Two tubes and a syringe meet in this piece, the front of a dosing valve. Datum: the face that lies on the valve's body, z = 0, z forward on the axis; angles seen from the front (mm).

- Fittings: 1/4-28 UNF, flat-bottomed. Out at 60°, in at 120°, and a syringe at 270°, whose axis lies at z 5.
- Body: bore 17.8; M2.5 threads on radius 11 at 90, 225 and 315°; a 2 mm dowel at x -11.5, standing out 2.
- Behind: a 0.5 PTFE gasket, front at z -2, then a fixed sapphire disc of 16, pushed forward with 130 N. Passages 1.2 on radius 3, at the ports' angles.
- The disc is held against 0.28 N m by two 2 mm pins on radius 6 at 195 and 345°.
- 7 bar; syringe thrust 145 N upward.
- Water-based reagents, dilute acids and alkalis.
- Changed from the front. 1,500 a year.

Reagents touch this part, and it carries threads, pins and screw loads, so it is made of PPSU, a tough plastic that stands dilute acids and alkalis. It does not bear ketones or chlorinated solvents. It is turned from rod, then drilled and milled; each port is cut on the lathe.

The body is 28 across and 10 long, which leaves 1.75 in front of the ports' undercuts. The thinnest wall, 0.98, is between the upper screw's hole and the threads of in and out. Each port is 7 deep, and its last 1.5 is undercut to 6.5, so a fitting can screw down to the flat floor. 1.2 mm passages lead to the back.

There a short spigot centres the head and takes the syringe's thrust. Lands 0.3 high surround the passages. Their 13 mm² turns the 130 N into 10 MPa on the gasket.

The pins sit 8.2 deep to spread their load. Each takes 0.28 N m / 12 mm = 23 N.

CAD program (CadQuery, mm):

```python
"""Valve head. Origin: the face that lies on the valve seat."""

import math
import cadquery as cq

LEAD_IN, MOUTH = 0.3, 0.25  # chamfers at bores, spigots and shaft ends; at tapped holes
SLIP = 0.03
DRILL_POINT, REAM_STOCK, REAM_ROOM = 140, 0.2, 0.6
HEAD_D, HEAD_L, HEAD_EDGE = 28, 10, 0.5
HEAD_SCREW_R, HEAD_SCREW_AT, HEAD_PIN_R = 11, (90, 225, 315), 11.5
HEAD_SCREW_D, HEAD_PIN_D, HEAD_PIN_SINK = 2.7, 2.05, 3
STATOR_PIN_DEPTH = 8.2
PORTS = {"out": 60, "in": 120, "common": 270}
PORT_D = 6.35
PORT_THREAD = 5.5
PORT_DEPTH = 7
PORT_MOUTH, PORT_RELIEF_D = 0.2, 6.5  # an undercut from the thread to the floor lets any fitting seat
PASSAGE_D, PASSAGE_R = 1.2, 3
HEAD_SPIGOT_L = 2
THROAT_D = 17.8
LAND_D, LAND_H, LAND_BLEND = {"out": 2.3, "in": 2.3, "common": 3}, 0.3, 1.1  # the head bears on the gasket round the passages only, with 10 MPa
PIN_D = 2
PIN_R = 6
PIN_AT = (345, 195)  # no disc fits half a turn round, and the gasket is the same from either side
RADIAL_PASSAGE, AXIAL_PASSAGE = HEAD_D / 2 - PASSAGE_R + 0.4, HEAD_SPIGOT_L + HEAD_L / 2 + 0.2
SIDES = (-1, 1)


def polar(radius, angle):
    return radius * math.cos(math.radians(angle)), radius * math.sin(math.radians(angle))


def facing(point, way, x_dir=(1, 0, 0)):
    """A place at point whose z points along way."""
    return cq.Plane(point, x_dir, way).location


def turned(profile):
    """A solid of revolution about z through (radius, z) points."""
    return cq.Workplane("XZ").polyline(profile).close().revolve(360, (0, 0, 0), (0, 1, 0))


def drill_point(d):
    return d / 2 / math.tan(math.radians(DRILL_POINT / 2))


def drilled(d, depth, mouth=MOUTH):
    """What a drill takes away, from z = 0 down."""
    return turned([(0, 0), (d / 2 + mouth, 0), *([(d / 2, -mouth)] if mouth else []), (d / 2, -depth), (0, -depth - drill_point(d))])


def stepped(d, length, core, depth, mouth):
    """A hole of diameter d, tapped or reamed over length in a drilled hole of diameter core."""
    return turned([(0, 0), (d / 2 + mouth, 0), *([(d / 2, -mouth)] if mouth else []), (d / 2, -length), (core / 2, -length), (core / 2, -depth), (0, -depth - drill_point(core))])


def reamed(d, length):
    return stepped(d, length, round(d - REAM_STOCK, 1), length + REAM_ROOM, LEAD_IN)


def valve_head_profile():
    r, spigot, back = HEAD_D / 2, (THROAT_D - SLIP) / 2, LAND_H - HEAD_SPIGOT_L
    return [(0, back), (spigot - LEAD_IN, back), (spigot, back + LEAD_IN), (spigot, 0), (r - LEAD_IN, 0), (r, LEAD_IN), (r, HEAD_L - HEAD_EDGE), (r - HEAD_EDGE, HEAD_L), (0, HEAD_L)]


def land_outline():
    """A land round each passage, as large as its share of the 130 N on the disc; those of in and out run together."""
    x, y = polar(PASSAGE_R, PORTS["out"])
    land = LAND_D["out"] / 2
    reach = land + LAND_BLEND
    rise = math.sqrt(reach ** 2 - x ** 2)
    # where the land's arcs run into those of the waist
    dx, dy = x * LAND_BLEND / reach, rise * land / reach
    return (
        cq.Workplane("XY", origin=(0, 0, -HEAD_SPIGOT_L))
        .moveTo(dx, y + dy)
        .threePointArc((0, y + rise - LAND_BLEND), (-dx, y + dy))
        .threePointArc((-x - land, y), (-dx, y - dy))
        .threePointArc((0, y - rise + LAND_BLEND), (dx, y - dy))
        .threePointArc((x + land, y), (dx, y + dy))
        .close()
        .moveTo(*polar(PASSAGE_R, PORTS["common"]))
        .circle(LAND_D["common"] / 2)
    )


r, relief = PORT_D / 2, PORT_RELIEF_D / 2
port = turned([(0, 0), (r + PORT_MOUTH, 0), (r, -PORT_MOUTH), (r, -PORT_THREAD), (relief, -PORT_THREAD), (relief, -PORT_DEPTH), (0, -PORT_DEPTH)])

head = (
    turned(valve_head_profile())
    .union(land_outline().extrude(LAND_H))
    .copyWorkplane(cq.Workplane("XY", origin=(0, 0, HEAD_L)))
    .pushPoints([polar(HEAD_SCREW_R, a) for a in HEAD_SCREW_AT])
    .hole(HEAD_SCREW_D)
)
for s in SIDES:
    head = head.cut(drilled(HEAD_PIN_D, HEAD_L, (HEAD_PIN_SINK - HEAD_PIN_D) / 2).translate((s * HEAD_PIN_R, 0, HEAD_L)))
for a in PIN_AT:  # the stator shuts its pins in
    place = facing((*polar(PIN_R, a), LAND_H - HEAD_SPIGOT_L), (0, 0, -1))
    head = head.cut(reamed(PIN_D, STATOR_PIN_DEPTH).val().moved(place))
for angle in PORTS.values():
    side = facing((*polar(HEAD_D / 2, angle), HEAD_L / 2), (*polar(1, angle), 0), (0, 0, 1))
    under = facing((*polar(PASSAGE_R, angle), -HEAD_SPIGOT_L), (0, 0, -1))
    head = (
        head.cut(port.val().moved(side))
        .cut(drilled(PASSAGE_D, RADIAL_PASSAGE, 0).val().moved(side))
        .cut(drilled(PASSAGE_D, AXIAL_PASSAGE, 0).val().moved(under))
    )

result = head
```
